- Turns 25 degrees each way to pull one wing film tight, slacken the other and swing a fin.
- Datum: its upright pivot and the underside of the fixed bracket above it; heights are from there.
- Pivot: 1.2 mm journal, 3.15 mm long, downward from 0.
- Driven by a 10-tooth pinion, module 0.25, shift +0.3, 8.5 mm ahead, at heights -2.3 to -1.1. The ratio is 5.8:1.
- A motor pinion's 2.2 mm hub rises through this space 3.775 mm ahead.
- Stops: 1.2 mm fingers, 3 mm from the pivot, 45.5 degrees either side of aft, heights -1.1 to 0.
- Film tabs: 1.8 mm button holes with a slit, 10 mm aft, 8 mm to each side, about 2.6 mm up.
- Centring spring: 2.7 mm coil about the pivot's axis, just under the journal, to be kept down; legs 2.2 mm apart, heights -4.4 to -3.2, to be pushed 10 mm aft.
- Fin wire: 0.5 mm, upright leg 18 mm aft, then rising aft; it must not turn.
- Torque 2 mN m. 20,000 a year.

One acetal moulding does all these jobs, since acetal slides well as a gear, a pivot and a stop. The ratio asks for a wheel of 58 teeth, but only a sector of 37 degrees each side is kept: 25 for the travel and nearly two teeth to spare. An arc-shaped window 3.2 mm wide lets the motor's pinion stand inside it.

The hub is 2.95 mm high on the 3.15 journal, so it has 0.2 mm of end play. A 0.9 mm upright rib stiffens the arm and meets the stops.

Behind, a crossbar carries two 2 mm balls on 1.1 mm necks. The 1.8 mm holes button over them and swivel on the neck. A 2.2 mm post hangs from the crossbar's middle and just fills the gap between the spring's legs.

At the end of a horn, a knob grips the fin wire in a ribbed hole 2.6 mm deep. The wire's bend lies in a slot above, so the fin turns with the lever.

The part in CadQuery (millimetres):

```python
"""Steering lever. Z is its pivot and X points aft; the bracket's underside, height 0 in the brief, lies at Z = -2.5."""

from math import acos, cos, degrees, pi, radians, sin, tan
import cadquery as cq

LIGHT_PRESS = 0.01
PLAY = 0.06
CRUSH, CRUSH_R = 0.09, 0.12  # what crush ribs give on a diameter, and their radius
END_PLAY = 0.1
LEAD_IN = 0.15
GATE_ROOM = 0.5  # beside the gate mark of a piece that turns
STEER_PIN_D = 1.2
PRESSURE_ANGLE, SHIFT, TOOTH_THINNING = 20, 0.3, 0.16  # shift and thinning in modules
SPINE_Z = -1
PEG_W = 1.5
SPINE_UNDER = SPINE_Z - PEG_W / 2
FIRST_MODULE, PINION_TEETH, WHEEL_TEETH = 0.15, 9, 54
SECOND_MODULE, WHEEL_PINION_TEETH, SECTOR_TEETH = 0.25, 10, 58
WHEEL_X = 55
STEER_MOTOR_X = WHEEL_X + FIRST_MODULE * (PINION_TEETH + WHEEL_TEETH) / 2
PIVOT_X = WHEEL_X + SECOND_MODULE * (WHEEL_PINION_TEETH + SECTOR_TEETH) / 2
BRACKET_W = 3
BRACKET_UNDER = SPINE_Z - BRACKET_W / 2
STEER_RANGE, SECTOR_HALF = 25, 37
GEAR_T = 0.9
LEVER_Z = -4.8
BASE_TOP = -6.9
STEER_JOURNAL_L = SPINE_UNDER - LEVER_Z + END_PLAY
PINION_HUB_D = 2.2
CROSSBAR_X, CROSSBAR_W, CROSSBAR_T = 10, 1.3, 0.9
BALL_Y, BALL_Z, BALL_D, NECK_D, BALL_SEAT_D, BALL_SEAT_Z = 8, 1.7, 2, 1.1, 2.6, -0.25
LEVER_ARM_W, LEVER_RIB_W, LEVER_HUB_D = 1.7, 0.9, 2.9
KNOB_X, KNOB_D, KNOB_H = 18, 2, 2.6
KNOB_CHEEK_H = 1.3
SPRING_POST_W = 2.2
FIN_WIRE_D = 0.5
SIDES = (-1, 1)


def polar(radius, angle):
    return (radius * cos(radians(angle)), radius * sin(radians(angle)))


def level(z, x=0):
    return cq.Workplane("XY", origin=(x, 0, z))


def sector(radius, start, end):
    return (
        level(LEVER_Z)
        .lineTo(*polar(radius, start))
        .threePointArc(polar(radius, (start + end) / 2), polar(radius, end))
        .close()
        .extrude(GEAR_T)
    )


def arc_slot(radius, start, end, width):
    """A round-ended slot along an arc about the pivot."""
    inner, outer = radius - width / 2, radius + width / 2
    middle = (start + end) / 2

    def cap(angle, side):
        x, y = polar(radius, angle)
        dx, dy = polar(width / 2, angle + side * 90)
        return (x + dx, y + dy)

    return (
        level(LEVER_Z)
        .moveTo(*polar(outer, start))
        .threePointArc(polar(outer, middle), polar(outer, end))
        .threePointArc(cap(end, 1), polar(inner, end))
        .threePointArc(polar(inner, middle), polar(inner, start))
        .threePointArc(cap(start, -1), polar(outer, start))
        .close()
        .extrude(GEAR_T)
    )


def ribbed(diameter, height):
    """A hole for a light press with three crush ribs."""
    ribs = (
        cq.Workplane("XY")
        .polarArray((diameter - CRUSH) / 2 + CRUSH_R, 60, 360, 3)
        .circle(CRUSH_R)
        .extrude(height)
    )
    return cq.Workplane("XY").circle((diameter - LIGHT_PRESS) / 2).extrude(height).cut(ribs)


def gear(module, teeth, shift, turn=0, thinning=TOOTH_THINNING, addendum=1, dedendum=1.25):
    """Spur gear with a tooth at the angle turn; each flank is an arc through three points of the involute."""
    pitch_r = module * teeth / 2
    base_r = pitch_r * cos(radians(PRESSURE_ANGLE))
    tip_r, root_r = pitch_r + module * (addendum + shift), pitch_r - module * (dedendum - shift)
    mid_r = (root_r + tip_r) / 2

    def involute(r):
        angle = acos(min(1, base_r / r))
        return tan(angle) - angle

    def flank(r, tooth, side):
        half = (pi / 2 + 2 * shift * tan(radians(PRESSURE_ANGLE)) - thinning) / teeth + involute(pitch_r) - involute(r)
        return polar(r, turn + 360 * tooth / teeth + side * degrees(half))

    outline = level(LEVER_Z).moveTo(*flank(root_r, 0, -1))
    for k in range(teeth):
        if k:
            outline = outline.lineTo(*flank(root_r, k, -1))
        outline = (
            outline.threePointArc(flank(mid_r, k, -1), flank(tip_r, k, -1))
            .lineTo(*flank(tip_r, k, 1))
            .threePointArc(flank(mid_r, k, 1), flank(root_r, k, 1))
        )
    return outline.close().extrude(GEAR_T)


def bore(diameter, z0, z1):
    """A hole from z0 to z1 with a lead-in at each mouth."""
    r = diameter / 2
    return (
        cq.Workplane("XZ")
        .polyline([(0, z0), (r + LEAD_IN / 2, z0), (r, z0 + LEAD_IN), (r, z1 - LEAD_IN), (r + LEAD_IN / 2, z1), (0, z1)])
        .close()
        .revolve(360, (0, 0, 0), (0, 1, 0))
    )


LEVER_TOP, LEVER_FOOT = BRACKET_UNDER - END_PLAY, BRACKET_UNDER - STEER_JOURNAL_L + END_PLAY
CROSSBAR_UNDER = BALL_SEAT_Z - 0.2 - CROSSBAR_T
KNOB_UNDER = BALL_SEAT_Z - KNOB_H
HORN_UNDER = [(CROSSBAR_X + SPRING_POST_W / 2 + 0.2, LEVER_Z), (KNOB_X - KNOB_D / 2 - 0.2, KNOB_UNDER)]

motor_r, window = PIVOT_X - STEER_MOTOR_X, PINION_HUB_D + 2 * GATE_ROOM
swing = (180 - STEER_RANGE, 180 + STEER_RANGE)
lever = (
    gear(SECOND_MODULE, SECTOR_TEETH, -SHIFT, 180 + 180 / SECTOR_TEETH)
    .intersect(sector(CROSSBAR_X, 180 - SECTOR_HALF, 180 + SECTOR_HALF))
    .union(arc_slot(motor_r, *swing, window + 2 * GEAR_T))
    .union(level(LEVER_Z, CROSSBAR_X / 2).rect(CROSSBAR_X, LEVER_ARM_W).extrude(GEAR_T))
    .cut(arc_slot(motor_r, *swing, window))  # the motor's pinion passes through
)

# rib, and the horn that carries the fin
rib = (
    cq.Workplane("XZ")
    .polyline([(0, LEVER_Z), *HORN_UNDER, (KNOB_X, KNOB_UNDER), (KNOB_X, KNOB_UNDER + 1.6), (CROSSBAR_X, LEVER_TOP), (0, LEVER_TOP)])
    .close()
    .extrude(LEVER_RIB_W / 2, both=True)
)
# the hub keeps the spring's coil down
hub = level(LEVER_FOOT).circle(LEVER_HUB_D / 2).extrude(LEVER_TOP - LEVER_FOOT)
post = (
    cq.Workplane("XZ", origin=(CROSSBAR_X, 0, 0))
    .polyline([
        (0, BASE_TOP - 0.5),
        (SPRING_POST_W / 2, BASE_TOP - 0.5),
        (SPRING_POST_W / 2, LEVER_Z),
        (SPRING_POST_W / 2 - 0.05, BALL_SEAT_Z),
        (NECK_D / 2, BALL_SEAT_Z),
        (NECK_D / 2, BALL_SEAT_Z + 1),
        (0, BALL_SEAT_Z + 1),
    ])
    .close()
    .revolve(360, (0, 0, 0), (0, 1, 0))
)
lever = lever.union(rib).union(hub).union(post)

balls = [(0, side * BALL_Y) for side in SIDES]
lever = (
    lever.union(level(CROSSBAR_UNDER, CROSSBAR_X).rect(CROSSBAR_W, 2 * BALL_Y).extrude(CROSSBAR_T))
    .union(level(CROSSBAR_UNDER, CROSSBAR_X).pushPoints(balls).circle(BALL_SEAT_D / 2).extrude(BALL_SEAT_Z - CROSSBAR_UNDER))
    .union(level(CROSSBAR_UNDER, CROSSBAR_X).pushPoints(balls).circle(NECK_D / 2).extrude(BALL_Z - CROSSBAR_UNDER))
    .union(level(BALL_Z, CROSSBAR_X).pushPoints(balls).sphere(BALL_D / 2))
)

# the wire's bend lies in this slot, so that the fin turns with the lever
wire_slot = level(BALL_SEAT_Z, KNOB_X).rect(2 * KNOB_D, FIN_WIRE_D + PLAY / 2).extrude(KNOB_CHEEK_H)
lever = (
    lever.union(level(KNOB_UNDER, KNOB_X).circle(KNOB_D / 2).extrude(KNOB_H + KNOB_CHEEK_H))
    .cut(ribbed(FIN_WIRE_D, KNOB_H).translate((KNOB_X, 0, KNOB_UNDER)))
    .cut(wire_slot)
    .cut(bore(STEER_PIN_D + PLAY, LEVER_FOOT, LEVER_TOP))
)

result = lever
```
